A loose steel rod, 6.35 mm across and 991 mm long, lies in brackets along the bottom rail of a window sash. The bracket at one end is open, with a 6.6 mm hole, and the rod could creep out through it. Provide a stop on the rod. Measured from that end of the rod, the bracket's inner face is at 48 mm, and a sliding shoe comes no nearer than 80 mm. The shoe's friction pushes the rod endwise with about 15 N. The rod is straight wire with no step or groove. Rain reaches it, and hands do when the window is cleaned. One per window, 50,000 a year.

Fifteen newtons is a small load, so a plain ring crimped on the wire will hold it, and the long rod needs no forming of its own.

Once crimped, the ring is 10 mm across and 3 mm thick, with a bore of the rod's own 6.35 mm. A loose ring made to those sizes would bind on the rod before it reached its place. So the loose ring, which the model shows, is pierced at 6.5 mm and pressed 10.1 mm across, and the crimp then closes the 0.15 mm. Centred 50 mm from the rod's end, it stands 0.5 mm from the bracket and nearly 30 mm from the shoe.

Both outer edges are rounded 1.2 mm, so there is nothing sharp to catch a cloth or a hand. That leaves a flat face 7.6 mm across once crimped, which still overlaps the 6.6 mm hole by 0.5 mm all round. The push spreads over about 11 mm², well under 2 MPa.

Soft cold-heading steel suits both steps: the ring is pressed from a slug and pierced, and it closes onto the rod without cracking. Zinc plating protects it from the rain.

The model, in OpenSCAD:

```openscad
// Rod collar, loose, before it is crimped on the rod.

$fn = 96;

ROD_COLLAR_BORE = 6.5; // slides along the 6.35 rod; the crimp closes it
ROD_COLLAR_D = 10.1; // 10 once crimped
ROD_COLLAR_T = 3;
ROD_COLLAR_ROUND = 1.2;

// Half section of the collar, with the bore on its left
module collar_section() {
    intersection() {
        offset(r = ROD_COLLAR_ROUND)
            offset(delta = -ROD_COLLAR_ROUND)
                square([ROD_COLLAR_D, ROD_COLLAR_T], center = true);
        translate([ROD_COLLAR_BORE / 2, -ROD_COLLAR_T])
            square([ROD_COLLAR_D, 2 * ROD_COLLAR_T]);
    }
}

// A crimped ring, as the rod is too long for the header to upset a collar on it
rotate_extrude()
    collar_section();
```
